One of three soft fingers on an underwater gripper for egg yolks. It hangs from a rigid holder, curls under water pressure and clings by suction. Datum: holder underside, at the belly face, which is 20 mm from the head's axis.

- Holder socket: 12.4 mm wide from 0.3 to 5.2 mm behind the belly face, then a half-round of R4.25 centred at 5.5 mm; 13 mm high. Two side catches, tips 11 mm apart, flat tops 8 mm up, ramps starting 5.7 mm up.
- Two tubes, 2 mm outside, enter from above at 1.9 mm (suction, to -0.7 bar) and 5.5 mm (curl, 2 bar; relief at 2.2).
- Curl 150° free; press with 0.5 N about 60 mm below the datum.
- Reach at least 60 mm below the datum.
- Keep 10 mm round the head's axis free for a key.
- A suction point that misses must not spoil the others.
- Fresh water, dry storage; 30 a year.

Pressing with 0.5 N at 60 mm takes about 30 N mm at the root. The first chamber gives 56 mm² × 3.6 mm × 0.2 N/mm² = 40 N mm, so the rubber must stand 2 bar: Shore 40 A silicone, cast in one piece round a soluble core, with no seam in the pressure wall.

Ten chambers sit in the half-round back, parted by V slits that let it lengthen. Their back walls thin from 1.5 to 1.25 mm as the finger narrows. The mould parts on the mid-plane, which frees slits and suckers.

Seven suckers, 10 to 3.5 mm in diameter, are closed by 0.5 mm membranes, so a miss lets no water in. The tallest stands 7.3 mm proud.

Both channels run out at the tip, to hold the core and flush it away; plugs close them later. The root is 13 mm wide, 0.3 mm a side tight in the socket, and notched for the catches. Ports of 2.1 mm, 6 mm deep, take the tubes with adhesive.

CAD program (CadQuery, mm):

```python
"""Finger."""

import math
import cadquery as cq

FINGER_LENGTH = 70
ROOT_LENGTH = 10
ROOT_WIDTH, TIP_WIDTH = 13, 8
BELLY = 5.5  # flat-sided layer under the half-round back
ROOT_RIB = 0.7  # share of the back's radius that is left at the root
CHAMBERS = 10
PITCH = FINGER_LENGTH / CHAMBERS
SLIT, SLIT_ROOT, SLIT_FLARE = 1, 0.6, 0.3  # a V that flares at its mouth
RIB, SLIT_FOOT = 0.45, 4
BACK_WALL, END_WALL = (1.5, 1.25), (1.4, 1)
FLOOR, CHAMBER_ROUND = 3.6, 0.5  # the chambers reach down into the belly
TIP_WALL = 2.5
CHANNEL_D = 1.6
PORT_D, PORT_DEPTH = 2.1, 6  # a tube is bonded into each port, and stops on the step to the channel
CATCH, CATCH_Z, CATCH_L = 1, 8, 3  # a notch in each side of the root takes a ramped catch of the socket
CHANNEL_X = {"curl": BELLY, "sucker": 1.9}
SUCKERS = ((5.5, 10), (17, 8.5), (29, 7), (41, 6), (52, 5), (60.5, 4.3), (66.5, 3.5))  # s, diameter
STALK_D, STALK_H, CAP_H, RIM_ROUND = 0.55, 0.27, 0.33, 0.1  # shares of a sucker's diameter
MEMBRANE, DOME_SHARE, DOME_LESS = 0.5, 0.25, 0.6
BORE_SHARE, LENS_SHARE = 0.15, 0.8  # shares of a sucker's diameter
LEAST_BORE, LEAST_RIM = 0.8, 0.55  # in the smallest suckers
FLARE = 30
EDGE = 0.3  # broken edges and lead-ins


def tapered(root, tip, s):
    return root + (tip - root) * s / FINGER_LENGTH


def half_width(s):
    return tapered(ROOT_WIDTH, TIP_WIDTH, s) / 2


def d_section(s, floor=0, wall=0):
    r = half_width(s) - wall
    return (
        cq.Workplane("XY", origin=(0, 0, -s))
        .moveTo(BELLY, r)
        .lineTo(floor, r)
        .lineTo(floor, -r)
        .lineTo(BELLY, -r)
        .threePointArc((BELLY + r, 0), (BELLY, r))
        .close()
        .val()
    )


def root_section():
    """The belly with its half-round rib."""
    r, rib = half_width(0), ROOT_RIB * half_width(0)
    return (
        cq.Workplane("XY")
        .moveTo(BELLY, rib)
        .lineTo(BELLY, r)
        .lineTo(0, r)
        .lineTo(0, -r)
        .lineTo(BELLY, -r)
        .lineTo(BELLY, -rib)
        .threePointArc((BELLY + rib, 0), (BELLY, rib))
        .close()
    )


def chamber(k):
    """The room between two slits, with rounded corners."""
    start, end = k * PITCH, (k + 1) * PITCH - SLIT
    ends = (start + tapered(*END_WALL, start), min(end - tapered(*END_WALL, end), FINGER_LENGTH - TIP_WALL))
    room = cq.Solid.makeLoft([d_section(s, FLOOR, tapered(*BACK_WALL, s)) for s in ends], True)
    return cq.Workplane(obj=room).edges("<X or >Z or <Z").fillet(CHAMBER_ROUND)


def slit(s):
    """The gap between two chambers: a ring round the rib, which ends on the sides of the belly."""
    r = half_width(s)
    flank = [(RIB * r, SLIT_ROOT / 2), (r - SLIT_FLARE, SLIT / 2), (r + SLIT_FLARE, SLIT / 2 + 2 * SLIT_FLARE)]
    above_foot = cq.Workplane("XY", origin=(SLIT_FOOT, 0, 0)).box(
        2 * ROOT_WIDTH, 2 * ROOT_WIDTH, ROOT_WIDTH, centered=(False, True, True)
    )
    return (
        cq.Workplane("XZ", origin=(BELLY, 0, 0))
        .polyline(flank + [(x, -z) for x, z in reversed(flank)])
        .close()
        .revolve(360, (0, 0, 0), (0, 1, 0))
        .intersect(above_foot)
        .translate((0, 0, -s))
    )


def dome_height(d):
    return DOME_SHARE * d - DOME_LESS


def dome_radius(d):
    return (d**2 / 4 + dome_height(d)**2) / (2 * dome_height(d))


def sucker_levels(d):
    """Heights above the belly: top of the stalk, of the flare, of the rim and of the dome."""
    stalk = STALK_H * d
    flare = stalk + (1 - STALK_D) * d / 2 * math.tan(math.radians(FLARE))
    top = flare + CAP_H * d
    return stalk, flare, top - dome_height(d), top


def sucker(d):
    """A flared stalk under a domed membrane, along -X."""
    stalk, flare, rim, top = sucker_levels(d)
    neck = STALK_D * d / 2
    outline = (
        cq.Workplane("XY")
        .polyline([(-top, 0), (0, 0), (0, neck), (-stalk, neck), (-flare, d / 2), (-rim, d / 2)])
        .radiusArc((-top, 0), -dome_radius(d))
        .close()
        .val()
    )
    profile = cq.Sketch().face(outline).vertices(">Y").fillet(RIM_ROUND * d).reset()
    return cq.Workplane("XY").placeSketch(profile).revolve(360, (0, 0, 0), (1, 0, 0))


def sucker_room(d):
    """The bore through the stalk, and the lens-shaped chamber behind the membrane."""
    top = sucker_levels(d)[-1]
    bore, lens = max(BORE_SHARE * d, LEAST_BORE) / 2, min(LENS_SHARE * d / 2, d / 2 - LEAST_RIM)
    inner = dome_radius(d) - MEMBRANE
    edge = top - dome_radius(d) + math.sqrt(inner**2 - lens**2)
    throat = edge - (lens - bore) * math.tan(math.radians(FLARE))
    x = CHANNEL_X["sucker"]
    return (
        cq.Workplane("XY")
        .polyline([(MEMBRANE - top, 0), (x, 0), (x, bore), (-throat, bore), (-edge, lens)])
        .radiusArc((MEMBRANE - top, 0), -inner)
        .close()
        .revolve(360, (0, 0, 0), (1, 0, 0))
    )


def finger_room(line):
    """All that the water fills: the curl channel with its chambers, or the sucker channel with its suckers."""
    length = ROOT_LENGTH + FINGER_LENGTH
    room = (
        cq.Workplane("XZ", origin=(CHANNEL_X[line], 0, ROOT_LENGTH))
        .polyline([
            (0, 0),
            (PORT_D / 2 + EDGE, 0),
            (PORT_D / 2, -EDGE),
            (PORT_D / 2, -PORT_DEPTH),
            (CHANNEL_D / 2, -PORT_DEPTH),
            (CHANNEL_D / 2, -length),
            (0, -length),
        ])
        .close()
        .revolve(360, (0, 0, 0), (0, 1, 0))
    )
    if line == "curl":
        for k in range(CHAMBERS):
            room = room.union(chamber(k))
    else:
        for s, d in SUCKERS:
            room = room.union(sucker_room(d).translate((0, 0, -s)))
    return room


def finger_skin():
    skin = cq.Workplane(obj=cq.Solid.makeLoft([d_section(0), d_section(FINGER_LENGTH)], True))
    for k in range(1, CHAMBERS):
        skin = skin.cut(slit(k * PITCH - SLIT / 2))
    skin = skin.union(root_section().extrude(ROOT_LENGTH))
    catches = (
        cq.Workplane("XY", origin=(BELLY / 2, 0, CATCH_Z))
        .pushPoints([(0, side * ROOT_WIDTH / 2) for side in (-1, 1)])
        .rect(2 * BELLY, 2 * CATCH)
        .extrude(-CATCH_L)
    )
    skin = skin.cut(catches)
    for s, d in SUCKERS:
        skin = skin.union(sucker(d).translate((0, 0, -s)))
    return skin


finger = finger_skin()
for line in CHANNEL_X:
    finger = finger.cut(finger_room(line))

result = finger
```
